The front body shell of a patrol robot is a thin formed skin, held off its metal trunk by two ribs; this is the lower. Measured from the plane of the side seams at the rib's mid-height, the shell's inside is about 374 mm wide at the seams, 161 mm deep to either side and 141 mm in the middle, where a groove runs down between the legs. The trunk's front face is 71.9 mm ahead of the seam plane, with 5 mm holes 55 mm to each side for M4 screws from behind. Strips along the side seams end 6.3 mm above and below mid-height and take the shell's height from the rib. Shell and fittings weigh about 4 kg, half of it borne here. Indoors; 100 a year.

The rib is a bow against the shell, standing on two legs. It follows the skin's inside, groove included, less 0.15 mm for glue, so the thin shell is supported along its whole width and not at a few points. Such a curve is simply printed, flat on the bed in PETG. The strands then run along bow and legs, the way they are bent.

The bow is 12 mm high, which fits between the seam strips with 0.3 mm of play at each, and about 16 mm deep. The legs are 16 mm wide and 12 mm high, and stand at the trunk's two holes. With 20 N hanging some 90 mm out, each leg bends with 0.9 N m, a little over 2 MPa.

Each foot has a 5 mm hole, 10 mm deep, for a melted-in M4 insert. Screwing from the trunk side leaves the visible skin without a hole, and lets shell and rib come off together.

CAD program (CadQuery, mm):

```python
"""Front hip rib, drawn where it sits in the robot: y = 0 is the plane of the side seams, the front lies towards -y, and z runs up from the floor, with the rib's mid-height at 546."""

import math
import cadquery as cq

BODY_ROWS = [
    (140, 270, 236, 229, 4.5, 48, 38),
    (200, 265, 230, 223, 4.5, 46, 36),
    (270, 257, 220, 213, 4.3, 42, 33),
    (350, 242, 206, 199, 4.0, 37, 29),
    (440, 219, 189, 182, 3.6, 31, 25),
    (530, 195, 172, 164, 3.3, 25, 21),
    (600, 178, 158, 151, 3.0, 20, 18),
    (655, 165, 147, 140, 2.8, 15, 16),
    (710, 154, 137, 130, 2.7, 0, 16),
    (772, 141, 126, 119, 2.6, 0, 16),
    (835, 130, 118, 112, 2.5, 0, 16),
    (870, 135, 119, 113, 2.5, 0, 16),
    (905, 155, 125, 118, 2.5, 0, 16),
    (945, 177, 133, 125, 2.5, 0, 16),
    (990, 189, 139, 130, 2.5, 0, 16),
    (1035, 188, 140, 131, 2.5, 0, 16),
    (1080, 182, 134, 127, 2.5, 0, 16),
    (1120, 175, 122, 118, 2.5, 0, 16),
    (1152, 167, 109, 107, 2.5, 0, 16),
    (1174, 155, 97, 96, 2.4, 0, 16),
    (1191, 135, 85, 85, 2.3, 0, 16),
    (1202, 110, 74, 74, 2.2, 0, 16),
    (1206, 86, 66, 66, 2.1, 0, 16),
    (1209, 68, 60, 60, 2, 0, 16),
    (1214, 58, 56, 56, 2, 0, 16),
    (1224, 55, 55, 55, 2, 0, 16),
    (1238, 55, 55, 55, 2, 0, 16),
    (1256, 55, 55, 55, 2, 0, 16),
]
BEARINGS_ROUND = (0, 1.5, 3.5, 6, 9.5, 14, 20, 27, 35, 43, 51, 60, 70, 80, 90)  # degrees from the front, closest at the groove
FORM_DRAFT = 3.5
GROOVE_ROOT = 12
FORMED_WALL = 4
BOND = 0.15  # glue line behind the shells
RIB_Z, RIB_T, RIB_W, RIB_LEG_X = (546, 940), 12, 16, 55
PANEL_T = 1.9
TRUNK_Y = 70
ALL = (-400, 400)


def block(x, y, z):
    return (
        cq.Workplane("XY")
        .box(abs(x[1] - x[0]), abs(y[1] - y[0]), abs(z[1] - z[0]))
        .translate((sum(x) / 2, sum(y) / 2, sum(z) / 2))
    )


def blended(rows):
    """The rows with one more between each two, on curves that never overshoot them."""
    steps = [math.dist(a[:4], b[:4]) for a, b in zip(rows, rows[1:])]
    rates = [[(v - u) / h for u, v in zip(a, b)] for a, b, h in zip(rows, rows[1:], steps)]
    inner = [[2 * p * q / (p + q) if p * q > 0 else 0 for p, q in zip(a, b)] for a, b in zip(rates, rates[1:])]
    first, last = [[2 * p - q if abs(q) < 2 * abs(p) else 0 for p, q in zip(rates[k], inner[k])] for k in (0, -1)]
    slopes = [first, *inner, last]
    out = [rows[0]]
    for k, h in enumerate(steps):
        out += [[(a + b) / 2 + h * (p - q) / 8 for a, b, p, q in zip(rows[k], rows[k + 1], slopes[k], slopes[k + 1])], rows[k + 1]]
    return out


def squircle(degrees, fullness):
    """The point of a unit rounded square at that bearing: across, and ahead."""
    s, c = math.sin(math.radians(degrees)), math.cos(math.radians(degrees))
    r = (abs(s) ** fullness + abs(c) ** fullness) ** (-1 / fullness)
    return r * s, r * c


def groove(x, depth, width):
    return depth * math.exp((GROOVE_ROOT - math.hypot(x, GROOVE_ROOT)) / width)


def skin(rows, point, bearings, axis, wall):
    """A smooth solid along axis through point(bearing, *row); with a wall, the room that lies so far inside it."""
    rows, axis, wires = blended(rows), cq.Vector(axis), []
    for k, row in enumerate(rows):
        before, after = rows[max(k - 1, 0)], rows[min(k + 1, len(rows) - 1)]
        end = (k == 0) - (k == len(rows) - 1)
        middle = (point(90, *row) + point(-90, *row)) * 0.5
        points = []
        for b in bearings:
            here = point(b, *row)
            along = cq.Vector(0, 0, 0)
            for v in (point(b, *after) - here, here - point(b, *before)):
                if v.Length > 0:
                    along = along + v.normalized()
            inward = (point(b + 0.1, *row) - point(b - 0.1, *row)).cross(along).normalized()
            inward = inward * math.copysign(1, inward.dot(middle - here))
            if end:
                inward = inward + axis * (end - inward.dot(axis))
            points.append(here + inward * wall)
        curve = cq.Edge.makeSpline(points, parameters=list(bearings))
        wires.append(cq.Wire.assembleEdges([curve, cq.Edge.makeLine(points[-1], points[0])]))
    return cq.Workplane(obj=cq.Solid.makeLoft(wires))


def body_skin(wall=0):
    """Front of the body, running on past seam, hem and neck, where it is trimmed."""

    def point(bearing, z, half, front, back, fullness, depth, width):
        across, ahead = squircle(bearing, fullness)
        across = across if ahead > 0 else math.copysign(1, across)
        y = ahead * front
        x = across * (half - y * math.tan(math.radians(FORM_DRAFT)))
        return cq.Vector(x, -y + groove(x, depth, width) * ahead, z)

    quarter = (*BEARINGS_ROUND, 101)
    return skin(BODY_ROWS, point, (*(-b for b in quarter[:0:-1]), *quarter), (0, 0, 1), wall)


def lining():
    """The room inside a body shell, less the glue line."""
    return body_skin(FORMED_WALL + BOND)


z = RIB_Z[0]

leg_x, foot_y = RIB_LEG_X, TRUNK_Y + PANEL_T

hollow = body_skin(FORMED_WALL + RIB_W).intersect(block(ALL, (0, -400), (z - RIB_T, z + RIB_T)))
for x in (leg_x, -leg_x):
    hollow = hollow.cut(block((x - RIB_W / 2, x + RIB_W / 2), (-foot_y, -400), (z - 50, z + 50)))

feet = (
    cq.Workplane("XZ", origin=(0, -foot_y, z))
    .pushPoints([(leg_x, 0), (-leg_x, 0)])
    .circle(5 / 2)
    .extrude(10)
)

bow = (
    block(ALL, (-10, -400), (z - RIB_T / 2, z + RIB_T / 2))
    .intersect(lining())
    .cut(hollow)
    .cut(feet)
)

result = bow
```
